This cover closes the top of a drone's electronics bay and lies flush with the deck around it. Datum: centre of the opening, deck level; sizes in mm.

- Opening: 358.8 long in y and 230.8 across the waist. Its sides are arcs of radius 216.6 about x = ±332; its four corners have radius 28.4.
- M3 inserts, tops 2 below the deck: (±43, ±172), (±129, ±172), (±108, 0), (±126.9, ±90).
- A foam seal 14 wide runs round the edge under the cover and pushes up at 10 kPa.
- A panel 176 × 160 × 1 with corners of radius 12 sits flush in the middle.
- Satellite receivers lie beneath, at y = ±140, and must see the sky.
- Rain and sun; removed only for service.
- 5 a year.

Satellite signals have to pass, which rules out metal and carbon laminate. Phenolic laminate lets them through, stays flat and keeps out damp. A 2 mm sheet on the insert tops brings the surface level with the deck.

The outline follows the opening with a seam of 0.4 mm. Fourteen screw holes of 3.4 mm are countersunk to 6.8 mm, which is 1.7 mm deep and just fits the sheet. The seal's longest run between two screws goes round a corner, 113 mm, and pushes with 0.01 × 14 × 113 = 16 N, so this thin sheet needs no ribs.

The middle panel drops into a recess 1 mm deep with 0.4 mm round it. Inside that, an opening of 160 × 144 mm leaves a ledge 8 mm wide for glue. Everything is cut from above, so one routing set-up makes the lid before painting.

The model, in CadQuery:

```python
"""Lid."""

import math
import cadquery as cq

SEAM = 0.4  # round the lid and its window
LID_LENGTH, LID_WAIST, LID_WAIST_R, LID_EAR_R, LID_T = 358, 230, 217, 28, 2
LID_LEDGE = 14
LID_SCREWS = [(x, s * (LID_LENGTH - LID_LEDGE) / 2) for x in (-129, -43, 43, 129) for s in (1, -1)]
LID_SCREWS += [(s * (LID_WAIST / 2 + LID_WAIST_R - math.sqrt((LID_WAIST_R + LID_LEDGE / 2) ** 2 - y * y)), y) for y in (-90, 0, 90) for s in (1, -1)]
WINDOW, WINDOW_R, WINDOW_T, WINDOW_LAP = (176, 160), 12, 1, 8
CLEAR = {3: 3.4, 4: 4.5, 5: 5.5, 6: 6.6, 8: 9}  # clearance holes
SINK = {3: 6.8, 4: 9.1}  # countersinks for ISO 10642


def grown(size, by):
    return [v + 2 * by for v in size]


def lid_outline(inset, z):
    top = LID_LENGTH / 2 - inset
    waist_x, waist_r = LID_WAIST / 2 + LID_WAIST_R, LID_WAIST_R + inset
    ear_r = LID_EAR_R - inset
    # centre of an ear, and where it runs into the waist
    ear_y = top - ear_r
    ear_x = waist_x - math.sqrt((waist_r + ear_r) ** 2 - ear_y**2)
    t = waist_r / (waist_r + ear_r)
    x, y = waist_x + (ear_x - waist_x) * t, ear_y * t
    side, waist = ear_x + ear_r, waist_x - waist_r
    return (
        cq.Workplane("XY", origin=(0, 0, z))
        .moveTo(-ear_x, top)
        .lineTo(ear_x, top)
        .threePointArc((side, ear_y), (x, y))
        .threePointArc((waist, 0), (x, -y))
        .threePointArc((side, -ear_y), (ear_x, -top))
        .lineTo(-ear_x, -top)
        .threePointArc((-side, -ear_y), (-x, -y))
        .threePointArc((-waist, 0), (-x, y))
        .threePointArc((-side, ear_y), (-ear_x, top))
        .close()
    )


def window(size, radius, depth):
    return cq.Workplane("XY").rect(*size).extrude(-depth).edges("|Z").fillet(radius)


lid = (
    lid_outline(0, 0)
    .extrude(-LID_T)
    .cut(window(grown(WINDOW, SEAM), WINDOW_R + SEAM, WINDOW_T))
    .cut(window(grown(WINDOW, -WINDOW_LAP), WINDOW_R - WINDOW_LAP, LID_T))
    .pushPoints(LID_SCREWS)
    .cskHole(CLEAR[3], SINK[3], 90)
)

result = lid
```
